- Last piece of a robot arm: it joins the final wrist joint to any standard tool.
- z = 0 is the joint's face, 88 mm across. Its pilot is 70.9 mm, 2 mm high. Eight M3 screws stand on a 79 mm circle, the first at 22.5°. A 6 mm wide, 2 mm thick key crosses the seam at −x, with its M3 screw 2.8 mm from the seam.
- The tool face is at z = 30.5 mm, to ISO 9409-1-50-4-M6: 63 mm spigot, 31.5 mm recess, four M6 on 50 mm, a 6 mm dowel at +x.
- Inside goes a 46 mm round circuit board, held on 2 mm nylon spacers by two M3 screws at y = ±18.5 mm, with plugs facing the joint.
- An M8 × 1 panel socket sits at +x, z = 7 mm.
- Loads: 10 kg tool, 56 N m twist. Splashes.
- 40 a year.

Nearly every surface is round about one axis, so this is a turned part in 6061-T6, then drilled and milled. Turning also keeps the tool spigot true to the joint's pilot.

The joint side is a room 71 mm wide and 16 mm deep. It takes the pilot, the board and the wires behind it. The rim round it is 8.5 mm thick, enough for the eight M3 threads and the key's pocket. All of those are blind, so water can't follow them inside.

The tool side has a 6.5 mm high spigot and a 6 mm deep recess. That leaves an 8.5 mm web between recess and room. The M6 threads lie outside the recess, where there is more depth: 9.5 mm of thread and an 11 mm drill hole still leave 3.5 mm of metal above the board's room. Twist puts 56 / 0.025 = 2,240 N on the four M6 together.

The socket's hole gets an 11 mm spot face, so that its collar seats flat on the round side.

CAD program (build123d, mm):

```python
"""Tool flange long."""

from dataclasses import dataclass
from math import cos, degrees, hypot, pi, radians, sin, tan
from build123d import *

DOWN = (Align.CENTER, Align.CENTER, Align.MAX)
PITCH = {2: 0.4, 3: 0.5, 4: 0.7, 5: 0.8, 6: 1.0, 8: 1.25}
HEX_HEAD = {3: (5.5, 2), 4: (7, 2.8), 5: (8, 3.5)}
SMALL_WASHER = {3: (6, 0.5), 4: (8, 0.8), 5: (9, 1)}  # ISO 10673, small series
LEAD_IN = 0.5


def polar(r, angle):
    return r * cos(radians(angle)), r * sin(radians(angle))


def bolt_circle(d, count, first=None):
    """Evenly spaced places; the first lies half a step off the x axis unless given."""
    return [polar(d / 2, (180 / count if first is None else first) + k * 360 / count) for k in range(count)]


KEY_W = 6
KEY_SCREW_Z, KEY_THREAD = 2.8, 4  # its screw goes through it, with the head standing beside the seam
BAND_STRETCH = 0.02


@dataclass(frozen=True)
class Port:
    d: float
    screw: int
    screw_length: int
    count: int
    circle: float
    pilot: float
    flange_t: float
    gap: float
    key: int  # its thickness

    keyhole = property(lambda p: round(HEX_HEAD[p.screw][0] / cos(pi / 6) + 0.5, 1))
    twist = property(lambda p: round(degrees(0.8 * p.keyhole / (p.circle / 2))))
    neck = property(lambda p: int(p.circle - p.keyhole - 0.5))
    seam = property(lambda p: p.flange_t + p.gap)
    thread_depth = property(lambda p: p.screw_length - SMALL_WASHER[p.screw][1] - p.flange_t + 1.5 * PITCH[p.screw])
    key_seat = property(lambda p: Pos(p.key - p.d / 2, 0, -KEY_SCREW_Z) * Rot(0, -90, 0))  # z points outward, x across the seam toward the joint
    key_notch = property(lambda p: p.band_start - 0.2)
    band_start = property(lambda p: p.flange_t / 2)
    band_bore = property(lambda p: round(p.d * (1 - BAND_STRETCH), 1))
    holes = property(lambda p: bolt_circle(p.circle, p.count))


PORT_138 = Port(d=138, screw=5, screw_length=16, count=10, circle=124, pilot=112, flange_t=6, gap=6.5, key=6)
PORT_110 = Port(d=110, screw=4, screw_length=14, count=10, circle=98, pilot=88, flange_t=5, gap=5.5, key=4)
PORT_100 = Port(d=100, screw=4, screw_length=14, count=8, circle=88, pilot=78, flange_t=5, gap=5.5, key=4)
PORT_88 = Port(d=88, screw=3, screw_length=10, count=8, circle=79, pilot=71, flange_t=4, gap=4.5, key=2)


@dataclass(frozen=True)
class Solenoid:
    """Open frame. It pulls in on 48 V for 0.1 s (cold 2.6 N, the small one 1.9 N, against 0.6 N of spring),
    and holds on a chopped voltage, with 1 W (10 or 4 N with the gap shut, against 2.1 N)."""
    depth: int
    width: int
    height: int
    core: int
    ohms: int


@dataclass(frozen=True)
class Shaft:
    d: int
    bore: float
    tube: int
    bearing: int
    bearing_d: int
    bearing_w: int
    flange_seal: tuple  # track, outside, width
    plate_seal: tuple
    disc_d: int
    washer_d: int
    catch_r: int
    solenoid: Solenoid
    clip_groove: float  # DIN 471
    clip_lug: float
    bore_groove: float  # DIN 472, for a spiral ring
    spiral_wall: float
    clip_t: float
    wave_strip: float  # of the rear bearing's wave spring

    seat = property(lambda a: a.d + 4)
    rotor_seat = property(lambda a: a.plate_seal[0])
    race = property(lambda a: (a.d, a.bearing_d, a.bearing_w))
    magnet_d = property(lambda a: a.tube + 7)  # encoder disc and board lift off over it
    lines = property(lambda a: 20 * (a.disc_d - 4))  # one pitch on all discs, for one read head


SOLENOID_20, SOLENOID_15 = Solenoid(depth=13, width=16, height=20, core=6, ohms=96), Solenoid(depth=11, width=12, height=15, core=5, ohms=56)
SHAFT_25 = Shaft(d=25, bore=21, tube=19, bearing=6805, bearing_d=37, bearing_w=7, flange_seal=(24, 32, 4), plate_seal=(28, 35, 4),
                 disc_d=54, washer_d=41, catch_r=35, solenoid=SOLENOID_20, clip_groove=27.6, clip_lug=4.8, bore_groove=39, spiral_wall=3.2, clip_t=1.5, wave_strip=0.3)
SHAFT_20 = Shaft(d=20, bore=15, tube=12, bearing=6804, bearing_d=32, bearing_w=7, flange_seal=(18, 24, 3), plate_seal=(22, 28, 4),
                 disc_d=42, washer_d=32, catch_r=28, solenoid=SOLENOID_15, clip_groove=22.9, clip_lug=4.4, bore_groove=33.7, spiral_wall=2.4, clip_t=1.2, wave_strip=0.3)
CAP_RISE = 7.5
BOARD_T, BOARD_LIFT, COVER_T = 1.6, 8, 1.5
PRELOAD_GAP = 1.5  # fitted height of the wave springs
SENSOR_GAP = 0.4


@dataclass(frozen=True)
class Tee:
    """The outside of a housing: a barrel along z from the output face, a port along x, a slanted rim for the cap."""
    name: str
    d: float
    port: Port
    port_z: float
    port_x: float
    blend: float
    slant: float
    wall: float
    post_r: float
    post_angles: tuple
    cap_post: int

    r = property(lambda s: s.d / 2)
    inner_r = property(lambda s: s.r - s.wall)
    rim_top = property(lambda s: s.port_z + s.port.d / 2 + s.blend)
    rim_z = property(lambda s: s.rim_top + 0.5 - s.r * tan(radians(s.slant)))
    rim = property(lambda s: Plane(Pos(0, 0, s.rim_z) * Rot(0, -s.slant, 0)))
    port_place = property(lambda s: Pos(s.port_x, 0, s.port_z) * Rot(0, 90, 0))
    posts = property(lambda s: [polar(s.post_r, a) for a in s.post_angles])
    draw_in = property(lambda s: round(s.d / 32, 1))
    height = property(lambda s: s.cap_seat + CAP_RISE)


@dataclass(frozen=True)
class Corner(Tee):
    """The passive half of the elbow."""
    boss_z: float

    nose, draw_in = 0, 9
    face, face_t = PORT_110, 12
    cap_seat = property(lambda s: s.boss_z + s.cap_post)


@dataclass(frozen=True)
class Module(Tee):
    """A joint. Reducer sizes are those of hollow hat-type strain wave units."""
    shaft: Shaft
    gear_z: float
    gear_d: int
    gear_length: float
    ring_h: float
    ring_circle: int
    spline_d: int
    spline_circle: int
    hat_d: int
    gear_screw: int
    ring_screws: int
    spline_screws: int
    ring_screw_length: int
    flange_screw_length: int
    plate_t: float
    seat_t: float
    stator_d: int
    rotor_d: int
    stack: int
    winding: int
    board_post: int
    head_angle: int
    catch_angle: int
    brake_spring: tuple  # strip, washers nested; each one's free height, and newtons as fitted
    wire_d: float
    motor_plug: tuple  # pitch, height of the contacts, height mated
    rated: int
    peak: int
    speed: int
    gear_grams: int
    motor_grams: int

    nose = property(lambda s: s.port.seam)
    plate_z = property(lambda s: s.gear_z + s.gear_length)
    seat_z = property(lambda s: s.plate_z + s.plate_t)
    stack_z = property(lambda s: s.seat_z + 1 + (s.winding - s.stack) / 2)
    ceiling = property(lambda s: s.seat_z + s.winding + 2)
    deck_z = property(lambda s: s.ceiling + s.shaft.bearing_w + PRELOAD_GAP + 1.5)
    catch_z = property(lambda s: s.deck_z + 2.5)
    boss_z = property(lambda s: s.catch_z + BOARD_LIFT)
    board_top = property(lambda s: s.boss_z + BOARD_T)
    disc_z = property(lambda s: s.board_top + 4)
    cover_z = property(lambda s: s.board_top + s.board_post)
    cap_seat = property(lambda s: s.cover_z + COVER_T + s.cap_post)
    sleeve_r = property(lambda s: s.stator_d / 2 + 3.5)
    board_r = property(lambda s: s.inner_r - 1)
    seal_z = property(lambda s: s.gear_z + 1 - s.shaft.flange_seal[2])
    clip_z = property(lambda s: s.seat_z - s.shaft.bearing_w - s.shaft.clip_t)
    wave_height = property(lambda s: round(PRELOAD_GAP - (s.brake_spring[1] - 1) * s.brake_spring[0], 2))
    lead_hole = property(lambda s: 8 if s.wire_d > 2 else 6)
    lead_r = property(lambda s: s.stator_d / 2 - 2 - s.lead_hole / 2)
    sensor = property(lambda s: Rot(0, 0, 90) * Pos(s.shaft.magnet_d / 2 + SENSOR_GAP, 0))
    catch = property(lambda s: polar(s.shaft.catch_r, s.catch_angle))
    ring_holes = property(lambda s: bolt_circle(s.ring_circle, s.ring_screws, 22.5))  # between the ribs
    spline_holes = property(lambda s: bolt_circle(s.spline_circle, s.spline_screws))


SIX, FOUR, THREE = (30, 90, 150, 210, 270, 330), (45, 135, 225, 315), (60, 180, 300)
SIZE_32 = Module("32", d=150, port=PORT_138, port_z=89.3, port_x=86.7, blend=7, slant=10, wall=4, post_r=62, post_angles=SIX, cap_post=25,
                 shaft=SHAFT_25, gear_z=9, gear_d=142, gear_length=42, ring_h=25, ring_circle=132, spline_d=110, spline_circle=100, hat_d=80,
                 gear_screw=5, ring_screws=12, spline_screws=16, ring_screw_length=40, flange_screw_length=14, plate_t=5, seat_t=10,
                 stator_d=115, rotor_d=74, stack=25, winding=43, board_post=18, head_angle=180, catch_angle=270,
                 brake_spring=(0.55, 2, 1.9, 380), wire_d=2.4, motor_plug=(5.7, 10, 27), rated=178, peak=330, speed=120, gear_grams=3100, motor_grams=1200)
SIZE_25 = Module("25", d=120, port=PORT_110, port_z=70, port_x=66, blend=4, slant=12, wall=3.5, post_r=48, post_angles=FOUR, cap_post=6,
                 shaft=SHAFT_25, gear_z=8, gear_d=110, gear_length=34, ring_h=23, ring_circle=102, spline_d=85, spline_circle=77, hat_d=62,
                 gear_screw=4, ring_screws=12, spline_screws=16, ring_screw_length=35, flange_screw_length=12, plate_t=4, seat_t=8,
                 stator_d=85, rotor_d=52, stack=23, winding=37, board_post=18, head_angle=180, catch_angle=270,
                 brake_spring=(0.55, 1, 2.3, 340), wire_d=2.4, motor_plug=(5, 10, 22), rated=87, peak=150, speed=180, gear_grams=1440, motor_grams=550)
SIZE_20 = Module("20", d=95, port=PORT_88, port_z=61.7, port_x=54, blend=4, slant=14, wall=3.5, post_r=37, post_angles=THREE, cap_post=6,
                 shaft=SHAFT_20, gear_z=5, gear_d=90, gear_length=29, ring_h=17, ring_circle=84, spline_d=70, spline_circle=62, hat_d=50,
                 gear_screw=3, ring_screws=12, spline_screws=16, ring_screw_length=25, flange_screw_length=10, plate_t=3, seat_t=5.5,
                 stator_d=69, rotor_d=42, stack=18, winding=32, board_post=12, head_angle=135, catch_angle=225,
                 brake_spring=(0.4, 1, 2.1, 120), wire_d=1.5, motor_plug=(3.96, 1, 16.5), rated=40, peak=56, speed=180, gear_grams=890, motor_grams=340)
CORNER_LONG = Corner("long", d=110, port=PORT_100, port_z=57.8, port_x=62, blend=5, slant=12, wall=3.5, post_r=33, post_angles=THREE, cap_post=25, boss_z=88)
TOOL_CIRCLE, TOOL_SPIGOT, TOOL_RECESS, TOOL_DOWEL, TOOL_STEP = 50, 63, 31.5, 6, 6.5  # ISO 9409-1-50-4-M6
TOOL_ROOM = 16
TOOL_BOARD_HOLES = [(0, 18.5), (0, -18.5)]
SOCKET_Z, SOCKET_SPOT, TOOL_THREAD, TOOL_BOARD_THREAD = 7, 11, 9.5, 7.2


@dataclass(frozen=True)
class Arm:
    name: str
    modules: tuple
    corner: Corner
    upper_arm: float
    forearm: float
    upper_d: int
    fore_d: int
    base_d: int
    base_h: float
    base_rim: float
    base_circle: int
    gland: int
    gland_x: int
    tool_d: int
    tool_length: float
    payload: int

    upper_span = property(lambda a: a.upper_arm - a.modules[1].port_x - a.modules[2].port_x)
    fore_span = property(lambda a: a.forearm - a.corner.port_x - a.modules[3].port_x)
    bolts = property(lambda a: bolt_circle(a.base_circle, 4))
    dowels = property(lambda a: bolt_circle(a.base_circle, 2, 90))
    gland_z = property(lambda a: a.gland - 2)


LONG = Arm("long", (SIZE_32, SIZE_32, SIZE_25, SIZE_20, SIZE_20, SIZE_20), CORNER_LONG, upper_arm=612, forearm=572.3, upper_d=100, fore_d=76,
           base_d=190, base_h=38, base_rim=12, base_circle=170, gland=16, gland_x=75, tool_d=88, tool_length=30.5, payload=10)


def spun(profile):
    """A closed (radius, z) outline, turned about z."""
    with BuildPart() as part:
        revolve(Plane.XZ * outline(profile), axis=Axis.Z)
    return part.part


def broken(profile, size=LEAD_IN):
    """Chamfers the corners of an outline that are marked with a third entry."""
    out = []
    for k, corner in enumerate(profile):
        if len(corner) == 2:
            out.append(corner)
            continue
        for other in (profile[k - 1], profile[(k + 1) % len(profile)]):
            run = hypot(other[0] - corner[0], other[1] - corner[1])
            out.append(tuple(round(c + (o - c) * size / run, 3) for c, o in zip(corner[:2], other[:2])))
    return out


def drill(face, places, d, depth):
    """Holes into the part being built, from a face whose z points out of the metal."""
    with Locations(*[face * Pos(*p) for p in places]):
        Cylinder(d / 2, depth, align=DOWN, mode=Mode.SUBTRACT)


def tap(face, places, d, depth):
    """Blind threads, with the tap drill's run-out under them."""
    drill(face, places, d, depth)
    drill(face, places, d - PITCH[d], depth + 1.5 * PITCH[d])


def above(z):
    return Pos(0, 0, z)


def below(z):
    return Pos(0, 0, z) * Rot(180, 0, 0)


def outline(corners, holes=()):
    """A sketch through (x, y) or (x, y, radius) corners, less (x, y, diameter) holes."""
    with BuildSketch() as sketch:
        points = [c[:2] for c in corners]
        turn = sum(a[0] * b[1] - a[1] * b[0] for a, b in zip(points, points[1:] + points[:1]))
        Polygon(*(points if turn > 0 else points[::-1]), align=None)
        for x, y, radius in (c for c in corners if len(c) == 3):
            fillet(sketch.vertices().sort_by_distance((x, y, 0))[0], radius)
        for x, y, d in holes:
            with Locations((x, y)):
                Circle(d / 2, mode=Mode.SUBTRACT)
    return sketch.sketch


def key_outline(width, reach):
    """Round about the key's screw, and square where it reaches past the seam."""
    with BuildSketch() as sketch:
        Circle(width / 2)
        Rectangle(KEY_SCREW_Z + reach, width, align=(Align.MIN, Align.CENTER))
    return sketch.sketch


def cut_fastenings(face, p):
    """A port's threads, and the key's pocket and thread. All are blind."""
    tap(face, p.holes, p.screw, p.thread_depth)
    extrude(face * p.key_seat * key_outline(KEY_W, 1), p.d / 2, mode=Mode.SUBTRACT)
    tap(face * p.key_seat, [(0, 0)], 3, KEY_THREAD + 1.5 * PITCH[3])


def tool_flange_profile(arm):
    p, r, top = arm.modules[5].port, arm.tool_d / 2, arm.tool_length
    return broken([(0, TOOL_ROOM), (p.pilot / 2, TOOL_ROOM), (p.pilot / 2, 0, "c"), (r, 0, "c"), (r, top - TOOL_STEP, "c"), (TOOL_SPIGOT / 2, top - TOOL_STEP),
                   (TOOL_SPIGOT / 2, top, "c"), (TOOL_RECESS / 2, top, "c"), (TOOL_RECESS / 2, top - 6), (0, top - 6)])


arm = LONG

p = arm.modules[5].port
with BuildPart() as part:
    add(spun(tool_flange_profile(arm)))
    cut_fastenings(below(0), p)
    tap(below(TOOL_ROOM), TOOL_BOARD_HOLES, 3, TOOL_BOARD_THREAD)
    tap(above(arm.tool_length), bolt_circle(TOOL_CIRCLE, 4), 6, TOOL_THREAD)
    drill(above(arm.tool_length), [(TOOL_CIRCLE / 2, 0)], TOOL_DOWEL, TOOL_DOWEL)
    side = Pos(arm.tool_d / 2 - 1, 0, SOCKET_Z) * Rot(0, 90, 0)
    drill(side * Pos(0, 0, 2), [(0, 0)], SOCKET_SPOT, 2)
    drill(side, [(0, 0)], 8, 12)

result = part.part
```
